- The beam of a rover's rigid axle; it joins the two plates that carry the wheels.
- Datum: the beam's axis and its middle.
- End flanges: 84 mm wide, 72 mm high, inner faces 427.9 mm apart. Each gets a socket 2 mm deep, cut to suit the beam. M5 screw heads, 8.5 mm across, lie at ±35 mm sideways and ±27 mm in height.
- Two upright ball posts stand 196 mm either side of the middle. Each has a 15.8 mm shoulder, which rests 30.5 mm above the axis, and an 11.8 mm spigot that goes 6 mm further down.
- The joints to flanges and posts are permanent.
- Blow from a stone ahead of a wheel: 60 N m of bending and 70 N m of twist.
- Sand, dust and sun.
- Six a year.

Bending comes from any side and twist comes with it, so a round tube suits. I take stock 6061-T6, 63.5 mm across with a 3 mm wall, which can be welded to flanges and posts of the same alloy. It stays inside the flange's 72 mm height and clear of the screw heads.

Its section modulus is 8,240 mm³: 60 N m gives 7 MPa, and 70 N m of twist gives 4 MPa. Even with three times that beside a post's hole, and softened by welding, the alloy has ample reserve.

The length is 427.9 + 2 × 2 = 431.9 mm, so both ends stand on the floors of their sockets. A post can't stand square on a round surface. I therefore spot-face a 16 mm seat, 1.25 mm deep, at each post, and drill 12 mm through for its spigot. Both seats are milled in line, which keeps the posts parallel.

The part in build123d (millimetres):

```python
"""Axle tube."""

from build123d import *

THICK = 6.35
SLAB = 12.7
HUB_Y = 233
TUBE_D = 63.5
TUBE_WALL = 3
TUBE_HALF = HUB_Y - SLAB - THICK
TUBE_SOCKET = 2
POST_Y = 196
POST_SEAT = 30.5
POST_SEAT_D = 16
POST_HOLE = 12

with BuildPart() as part:
    with BuildSketch(Plane.XZ):
        Circle(TUBE_D / 2)
        Circle(TUBE_D / 2 - TUBE_WALL, mode=Mode.SUBTRACT)
    extrude(amount=TUBE_HALF + TUBE_SOCKET, both=True)
    with Locations((0, POST_Y, TUBE_D / 2), (0, -POST_Y, TUBE_D / 2)):
        CounterBoreHole(POST_HOLE / 2, POST_SEAT_D / 2, TUBE_D / 2 - POST_SEAT, 8)

result = part.part
```
